Where a servo's lead leaves the plastic case, something must close the gap, protect the insulation from the edge and keep small tugs off the solder joints.

- The lead is flat: three round cores of 1.1 mm side by side, with its middle 1.9 mm below the case's seam.
- The case wall is 1.2 mm thick and has a notch 4.8 mm wide and 3.3 deep, open at the seam. A flat rim closes the notch from above at assembly.
- The part is already on the lead when it goes into the notch, by hand and without glue.
- Inside, 1.5 mm behind the wall is free, between two screw bosses 5.8 mm apart and down to 4.2 mm below the seam. Outside, it may stand up to 1.5 mm proud.
- The lead gets bent in every direction near the case, in damp air with some oil.
- 300,000 a year.

A soft part can seal, grip and cushion at once, and nitrile rubber stands the oil. It is compression moulded, with a blade that forms the slot for the lead.

The neck matches the notch, 4.8 x 3.3 mm, between two flanges 1.25 mm apart that straddle the 1.2 mm wall. They are wider and deeper than the notch, 5.9 x 4.3 mm outside and 5.6 x 3.7 inside, so a pull either way lands on the wall. All three sections are flush at the seam, and the flat rim closes on the neck and keeps the bush in.

The slot is 3.0 x 0.8 mm for a lead of 3.3 x 1.1. That 0.3 mm of squeeze holds the lead by friction. The outer flange stands 1.2 mm proud, so the lead first bends against rubber and not against the case.

The part in build123d (millimetres):

```python
"""Lead bush. Drawn with Z along the lead, from the outside of the wall inward, and Y from the seam down."""

from build123d import *

WALL = 1.2
FIT = 0.05  # the groove's play on the wall, in all
LEAD_IN = 0.3
CORE_D = 1.1
LEAD_DROP = 1.9
LEAD_GRIP = 0.3  # the bush's slot is this much under the lead
BUSH_W, BUSH_H, BUSH_OUT, BUSH_R = 5.9, 4.3, 1.2, 0.8
BUSH_STEP, BUSH_STEP_DEPTH = 0.7, 0.3
BUSH_NECK_W, BUSH_NECK_H, BUSH_IN_W, BUSH_IN_H, BUSH_IN = 4.8, 3.3, 5.6, 3.7, 0.9


def level(z):
    return Plane.XY.offset(z)


def edges_at(part, z):
    return part.edges().filter_by_position(Axis.Z, z - 0.001, z + 0.001).filter_by(Plane.XY)


groove = WALL + FIT
with BuildPart() as bush:
    for z, length, width, height, radius in ((-BUSH_OUT, BUSH_OUT, BUSH_W, BUSH_H, BUSH_R),
                                             (0, groove, BUSH_NECK_W, BUSH_NECK_H, BUSH_R / 2),
                                             (groove, BUSH_IN, BUSH_IN_W, BUSH_IN_H, BUSH_R / 2)):
        with BuildSketch(level(z)):
            RectangleRounded(width, height, radius, align=(Align.CENTER, Align.MIN))
        extrude(amount=length)
    fillet(edges_at(bush, -BUSH_OUT), LEAD_IN)
    with Locations((0, BUSH_H, -BUSH_OUT)):
        Box(BUSH_W, 2 * BUSH_STEP, 2 * BUSH_STEP_DEPTH, mode=Mode.SUBTRACT)
    with BuildSketch(level(-BUSH_OUT)):
        with Locations((0, LEAD_DROP)):
            SlotOverall(3 * CORE_D - LEAD_GRIP, CORE_D - LEAD_GRIP)
    extrude(amount=BUSH_OUT + groove + BUSH_IN, mode=Mode.SUBTRACT)

result = bush.part
```
